- Rear support of a studio desk's left end. It is bolted flat against the outside of an end board that also forms the front leg.
- Positions are (y back from the desk's front edge, z up from the floor).
- End board: M6 bolts come through it at (70, 724), (330, 700), (630, 700) and (530, 490) and reach 10 mm beyond its face. 8 mm dowels at (270, 715) and (620, 620) stand out 11.5 mm.
- Stretcher, on the inner face: connector bolts at (736, 321), (745, 274) and (754, 227); dowels at (740, 298) and (750, 250).
- The worktop's end lies beside it, top at z = 765.
- A 5 mm glide goes under the foot at y = 793.5, which carries 420 N.
- The outer face is on show.
- 600 a year of this hand.

The foot stands 403 mm behind the centre of the four bolts, so 420 N there turns the leg with 169 N·m. The bolts are widely spread; with a quarter of the 420 N added, the worst, at y = 630, holds about 290 N. To reach them all, the leg has a long arm that runs forward along the worktop's end to y = 8.5 once banded, with its top flush at 765.

An 18 mm board is enough, since the foot's load lies in its plane. It is white melamine-faced MDF, routed 1.5 mm under size and banded all round. The front edge leans 28° and the back edge 11°, so the leg tapers down to a foot 61 mm wide as cut. Open bends have a 30 mm radius for the band.

The outer face must stay whole, so nothing goes through. The end board's bolts and the stretcher's connector bolts all go into M6 threaded inserts, in holes 14 mm deep that leave 4 mm. Dowel holes are 12 deep. All of these are drilled from the inside in one set-up; only the glide's pilot is bored from the foot.

The part in CadQuery (millimetres):

```python
"""Rear leg left."""

from math import cos, radians, sin, tan
import cadquery as cq

THIN = 18
BAND = 1.5
CORNER = 3
SWEEP = 30
DESK_H = 765
GLIDE_H = 5
SOLE = GLIDE_H + BAND
LEG_TOE, LEG_HEEL = 763, 824
LEG_LEAN, LEG_BACK_LEAN = 28, 11
LEG_NOSE_Y, LEG_NOSE_Z = 10, 722
LEG_CROTCH_Z = 647
LEG_BOLTS = [(70, 724), (330, 700), (630, 700), (530, 490)]
LEG_DOWELS = [(270, 715), (620, 620)]
STRETCHER_Y = 745
STRETCHER_Z = 274
DOWEL_D, DOWEL_GRIP, DOWEL_ROOM = 8, 11.5, 0.5
DOWEL_FACE = (DOWEL_D, DOWEL_GRIP + DOWEL_ROOM)
INSERT_PILOT = (8.5, 14)
SCREW_PILOT = (2.8, THIN)
GLIDE_PILOT = (SCREW_PILOT[0], 20)
STRETCHER_FITTINGS = (-48, 0, 48), (-24, 24)


def leaning(foot, angle, z):
    """The point at height z on an edge that leans back from a foot."""
    return foot + (z - SOLE) * tan(radians(angle)), z


def along_stretcher(s):
    """The point so far down the stretcher's end from its middle."""
    lean = radians(LEG_BACK_LEAN)
    return STRETCHER_Y + s * sin(lean), STRETCHER_Z - s * cos(lean)


REAR_FOOT = (LEG_TOE + LEG_HEEL) / 2
CAMS, DOWELS = ([along_stretcher(s) for s in spots] for spots in STRETCHER_FITTINGS)

LEG_CORNERS = [((LEG_TOE, SOLE), CORNER), ((LEG_HEEL, SOLE), CORNER),
               (leaning(LEG_HEEL, -LEG_BACK_LEAN, DESK_H - BAND), SWEEP), ((LEG_NOSE_Y, DESK_H - BAND), CORNER),
               ((LEG_NOSE_Y, LEG_NOSE_Z), CORNER), (leaning(LEG_TOE, -LEG_LEAN, LEG_CROTCH_Z), SWEEP)]
thickness = THIN

part = (
    cq.Workplane("XY")
    .polyline([point for point, radius in LEG_CORNERS])
    .close()
    .extrude(thickness / 2, both=True)
)
for (y, z), radius in LEG_CORNERS:
    part = part.edges("|Z").edges(cq.selectors.NearestToPointSelector((y, z, 0))).fillet(radius)

part = (
    part.faces(">Z").workplane(origin=(0, 0, 0))
    .pushPoints(DOWELS + LEG_DOWELS)
    .hole(*DOWEL_FACE)
)
part = (
    part.faces(">Z").workplane(origin=(0, 0, 0))
    .pushPoints(LEG_BOLTS + CAMS)
    .hole(*INSERT_PILOT)
)
part = part.faces("<Y").workplane(origin=(REAR_FOOT, 0, 0)).hole(*GLIDE_PILOT)

result = part
```
